Between a tiny gearmotor and the wheel of a cat toy sits a part that passes on the torque but keeps knocks away from the motor. Take the motor's front face as zero. Its bush ends at 1 mm. Its 1.5 mm shaft is round up to 1.6 mm, then 1.2 mm over the flat, and ends at 5.4 mm. The motor floats in the body by 0.3 mm round its head and at both ends. A plain ABS bearing with a 4.8 mm bore runs from 2.2 to 4.2 mm, in two halves that close over the part, with a room 8.4 mm across behind it. The wheel's boss starts at 4.4 mm and has a 3.25 mm square hole, which opens at 8.25 mm into a hollow 4.7 mm across and 2 mm deep. Torque peaks at 7.8 mN m at 500 rpm or less, without lubrication. The wheel must go on by hand and come off at about 20 N. The toy uses two, so 200,000 a year.

Dry running and barbs that must snap again and again both point to acetal, injection moulded. The part lies in the parting plane, so the mould halves form barbs and slit, and one slide draws the D bore.

The bore is 0.04 mm under the shaft's size and presses on. The journal is 4.6 mm, which leaves 0.2 mm of play in the bearing. A flange, 6 mm across and 0.9 mm thick, sits 0.1 mm behind the bearing, so a pull on the wheel goes into the body and not the motor.

Outside the journal a 3.2 mm square drives the wheel. A 1.6 mm slit parts it into two prongs, 0.8 mm thick and about 3.5 mm long up to the barbs. Each bends in by 0.33 mm to pass the hole, a strain of 1.5 × 0.8 × 0.33/3.5², about 3%. The barbs lead in at 25° and let go at 55°. Once latched, the prongs stand unstrained and do not creep.

The model, in CadQuery:

```python
"""Axle.

z = 0 is the flange's inner face, 1.2 mm out from the motor's front face, and z runs out toward the wheel.
WHEEL_X, COLLAR_X and AXLE_X are measured from the middle of the toy, where the motor's front face is at 21.7;
CATCH_Z and HUB_BOSS_Z are measured from the wheel's inner face.
"""

import math
import cadquery as cq

WIDTH = 64
WHEEL_W = 14
WHEEL_X = WIDTH / 2 - WHEEL_W  # inner face
CATCH_Z = 12.2  # where the axle's barbs begin
HUB_BOSS_Z = 8.1
LEAD_IN = 0.3  # on the square's end and in the bore's mouth
SHAFT_D = 1.5
SHAFT_FLAT = 1.2
COLLAR_X = 25.9
BEARING_L = 2
JOURNAL_D = 4.6
THRUST_D, THRUST_T, THRUST_PLAY = 6, 0.9, 0.1  # a flange behind the bearing keeps the axle in the body
AXLE_X = COLLAR_X - BEARING_L - THRUST_PLAY - THRUST_T
AXLE_L = 8.7
BORE_GRIP = 0.04  # the D bore is this much under the motor's shaft
SQUARE = 3.2
SQUARE_R = 0.5
SLIT_W, SLIT_Z = 1.6, 3.8  # parts the square into two prongs
BARB, BARB_W, BARB_LAND = 0.35, 2, 0.2
BARB_LEAD, BARB_BACK = 25, 55  # degrees to the axle


def shaft_section(grip=0.0):
    r = (SHAFT_D - grip) / 2
    y = SHAFT_FLAT - SHAFT_D / 2 - grip / 2
    x = math.sqrt(r**2 - y**2)
    return cq.Workplane("XY").moveTo(-x, y).threePointArc((0, -r), (x, y)).close()


def axle_bore():
    """The D bore for the motor's shaft, which opens into the slit, and its lead-in."""
    mouth = SHAFT_D / 2 + LEAD_IN + 0.15
    bore = shaft_section(BORE_GRIP).extrude(SLIT_Z + SLIT_W / 2)
    return bore.union(cq.Workplane(obj=cq.Solid.makeCone(mouth, 0.2, mouth - 0.2)))


shoulder, catch = WHEEL_X + HUB_BOSS_Z - AXLE_X, WHEEL_X + CATCH_Z - AXLE_X
flat, crest = SQUARE / 2, catch + BARB / math.tan(math.radians(BARB_BACK))
tip = flat + BARB - (AXLE_L - crest - BARB_LAND) * math.tan(math.radians(BARB_LEAD))

flange = cq.Workplane("XY").circle(THRUST_D / 2).extrude(THRUST_T).faces(">Z").edges().chamfer(0.2)
journal = cq.Workplane("XY").circle(JOURNAL_D / 2).extrude(shoulder)
square = (
    cq.Workplane("XY")
    .rect(SQUARE, SQUARE)
    .extrude(AXLE_L)
    .edges("|Z")
    .fillet(SQUARE_R)
    .faces(">Z")
    .edges()
    .chamfer(LEAD_IN)
)
side = [(flat, catch), (flat + BARB, crest), (flat + BARB, crest + BARB_LAND), (tip, AXLE_L)]
barbs = (
    cq.Workplane("XZ")
    .polyline(side + [(-x, z) for x, z in reversed(side)])
    .close()
    .extrude(BARB_W / 2, both=True)
)
slit = (
    cq.Workplane("XY")
    .box(SLIT_W, 2 * SQUARE, AXLE_L, centered=(True, True, False))
    .edges("|Y")
    .fillet(0.4)
    .translate((0, 0, SLIT_Z))
)

result = flange.union(journal).union(square).union(barbs).cut(slit).cut(axle_bore())
```
